- Floor of a plug-in relay: carries all other pieces and insulates four 250 V poles. V-0; 1,000,000 a year.
- Datum: centre of the socket face, x forward, z up. The base stands on z = 0.
- Upright blades, 0.5 mm thick, 2.6 wide in the base: x = 9.75, 5.65 and −0.65 at y = ±2.2 and ±6.6; x = −7 at y = ±6.6. Their 3.4 mm shoulders rest at z = 4.9.
- Frame legs 2 × 1.5 mm: y = ±6.9, x = −12.2 to −10.7, down to z = 1.8.
- Coil flange stands on z = 4.9, x = 3.05 to 3.85.
- Rocking flag: 1 mm trunnions at x = 11.1, z = 11, crossing y = ±4.4; feet 2.4 wide at y = ±7.25 reach z = 4.4 and swing forward to x = 12.5.
- Cover mouth 26.1 × 19.1 mm; two catches, 4 mm long, reach 0.25 mm under the long sides at z = 0.8. Pull 60 N.
- Free height: z = 9.6 behind the flange, 12.3 ahead.

Fourteen live blades in one small block ask for a stiff, flame-retardant insulator, so the base is moulded in glass-filled PBT. The floor is 4 mm thick to grip the blades. Pockets 2.4 mm deep from below core it out between the rows.

The blade slots are 2.52 mm wide for 2.6 mm shanks, a press fit of 0.08 mm. The frame's legs get the same.

Neighbouring shoulders are 1 mm apart. A 0.9 mm rib stands between the columns, up to z = 8.6 under the coil and 11.7 between the contacts. It is interrupted where the coil flange stands. Low ribs continue the barrier underneath, 0.3 mm clear of the socket.

The outer two front ribs carry the flag in slots 1.06 mm wide, open at the top so that it drops in. Shallow pockets take its feet and limit its swing.

Four feet meet the socket. On each long side a 4 mm land takes up the cover's play, so the catches engage fully: 60 N / 2 mm² = 30 MPa.

The model, in CadQuery:

```python
"""Base. The socket face, the datum for heights, lies at z = SEAT_Z = 6 here, not at 0."""

from math import radians, sin
import cadquery as cq

DRAFT = 0.5
PRESS = 0.08  # interference of the blades and of the frame's (yoke's) legs in their seats
PLAY, FINE_PLAY = 0.1, 0.06
SIDES = (-1, 1)
PITCH = 4.4
COLUMNS = [(i - 1.5) * PITCH for i in range(4)]
OUTER_Y = COLUMNS[-1]
COIL_X = -7
COMMON_X = COIL_X + 6.35
NO_X = COMMON_X + 6.3
NC_X = NO_X + 4.1
BLADE_T = 0.5
SEAT_Z = 6
SHANK_W = 2.6
BASE_L, BASE_W, BASE_R, BASE_Z, FLOOR_Z = 26, 19, 0.4, 6.9, 10.9
RIB_T, RIB_X, RIB_Z, BARRIER_Z = 0.9, (COMMON_X - 1.2, NC_X + 1.85), 14.6, 17.7
FRONT_WALL_W = 10.6
CORING_DEPTH, CORING_W, CORING_LAND = 2.4, 3.2, 1.3
FOOT = (1.8, 3)
YOKE_X = -12.2
YOKE_T = 1.5
YOKE_W = 15.8
YOKE_FACE = YOKE_X + YOKE_T
PIVOT_X = 4.7
LEG_W = 2
LEG_Z = 7.8
LEG_Y = (YOKE_W - LEG_W) / 2
POLE_T = 0.8
RESIDUAL = 0.05
HOLDER_T = 0.7
FLANGE_T = 0.8
PAD_T = 0.3
BOBBIN_X = (YOKE_FACE + HOLDER_T, PIVOT_X - RESIDUAL - POLE_T)
WINDING_X = (BOBBIN_X[0] + FLANGE_T, BOBBIN_X[1] - FLANGE_T - PAD_T)
FLAG_X, FLAG_T, FLAG_W, FLAG_Z = 11.1, 0.9, 17.7, (10.4, 39.4)  # FLAG_X is its rear face
FLAG_LEG = 3.2
FLAG_FOOT = 2.4
TRUNNION_D, TRUNNION_Z, FLAG_SWING = 1, 17, 5
FLAG_LEG_Y = (FLAG_W - FLAG_LEG) / 2
CATCH_L = 4


def patch(z, x, width, rows=(0,), radius=0):
    """Rectangles at height z between two limits in x, one centred on each row in y."""
    rear, front = x
    rects = (
        cq.Workplane("XY", origin=(0, 0, z))
        .pushPoints([((rear + front) / 2, y) for y in rows])
        .rect(front - rear - 2 * radius, width - 2 * radius)
    )
    return rects.offset2D(radius) if radius else rects


BLADE_PLACES = [(x, y) for x in (NC_X, NO_X, COMMON_X) for y in COLUMNS] + [(COIL_X, side * OUTER_Y) for side in SIDES]
RIB_ROWS = (-PITCH, 0, PITCH)
LEG_ROWS = [side * LEG_Y for side in SIDES]

base = patch(BASE_Z, (-BASE_L / 2, BASE_L / 2), BASE_W, radius=BASE_R).extrude(FLOOR_Z - BASE_Z, taper=DRAFT)

# feet
base = base.union(
    cq.Workplane("XY", origin=(0, 0, BASE_Z))
    .rarray(BASE_L - FOOT[0] - 2 * PLAY, 2 * LEG_Y, 2, 2)
    .rect(*FOOT)
    .extrude(SEAT_Z - BASE_Z, taper=20)
)

# lands take up the cover's play, so that its catches engage fully
base = base.union(
    cq.Workplane("XY", origin=(0, 0, BASE_Z))
    .rect(CATCH_L, BASE_W + PLAY + PRESS / 2)
    .extrude(FLOOR_Z - BASE_Z, taper=3 * DRAFT)
)

# ribs between the poles
for x, top in ((RIB_X[0], WINDING_X[1]), RIB_Z), ((BOBBIN_X[1] + 0.3, RIB_X[1] + RIB_T / 2), BARRIER_Z):
    base = base.union(patch(FLOOR_Z, x, RIB_T, RIB_ROWS).extrude(top - FLOOR_Z, taper=DRAFT))
    base = base.faces(">Z").edges("<X").chamfer(0.6)

# wall across their front ends
base = base.union(
    patch(FLOOR_Z, (RIB_X[1], RIB_X[1] + RIB_T), FRONT_WALL_W).extrude(BARRIER_Z - FLOOR_Z, taper=DRAFT)
)

# creepage ribs on the underside
base = base.union(patch(BASE_Z, RIB_X, RIB_T, RIB_ROWS).extrude(SEAT_Z + 0.3 - BASE_Z, taper=DRAFT))

# coring between the rows
coring = [
    ((rear + CORING_LAND, front - CORING_LAND), CORING_W, COLUMNS)
    for rear, front in ((COIL_X, COMMON_X), (COMMON_X, NO_X), (NO_X, NC_X))
]
coring.append(((YOKE_FACE - 0.5, COIL_X), PITCH + CORING_W, (0,)))
coring.append(((YOKE_FACE + 1, COIL_X - CORING_LAND), CORING_W, (-OUTER_Y, OUTER_Y)))
for x, width, rows in coring:
    base = base.cut(patch(BASE_Z, x, width, rows, BASE_R).extrude(CORING_DEPTH, taper=2 * DRAFT))

# blade slots
base = base.cut(
    cq.Workplane("XY", origin=(0, 0, FLOOR_Z))
    .pushPoints(BLADE_PLACES)
    .rect(BLADE_T, SHANK_W - PRESS)
    .extrude(BASE_Z - FLOOR_Z)
)

# seats of the yoke's legs
base = base.cut(patch(FLOOR_Z, (YOKE_X, YOKE_FACE), LEG_W - PRESS, LEG_ROWS).extrude(LEG_Z - FLOOR_Z))

# their mouths, open to the rear
base = base.cut(patch(FLOOR_Z, (-BASE_L / 2, YOKE_FACE), LEG_W + 0.8, LEG_ROWS).extrude(-1))

# the flag's bearings
bearing_d = TRUNNION_D + FINE_PLAY
for side in SIDES:
    base = base.cut(
        cq.Workplane("XZ", origin=(FLAG_X, side * PITCH, BARRIER_Z))
        .slot2D(2 * (BARRIER_Z - TRUNNION_Z) + bearing_d, bearing_d, 90)
        .extrude(RIB_T, both=True)
    )

# pockets for its feet limit its swing
kick = (TRUNNION_Z - FLAG_Z[0]) * sin(radians(FLAG_SWING))
base = base.cut(
    patch(
        FLOOR_Z,
        (FLAG_X - 1.5 * PLAY, FLAG_X + FLAG_T + kick),
        FLAG_FOOT + 2 * PLAY,
        (-FLAG_LEG_Y, FLAG_LEG_Y),
    ).extrude(FLAG_Z[0] - 2 * PLAY - FLOOR_Z)
)

result = base
```
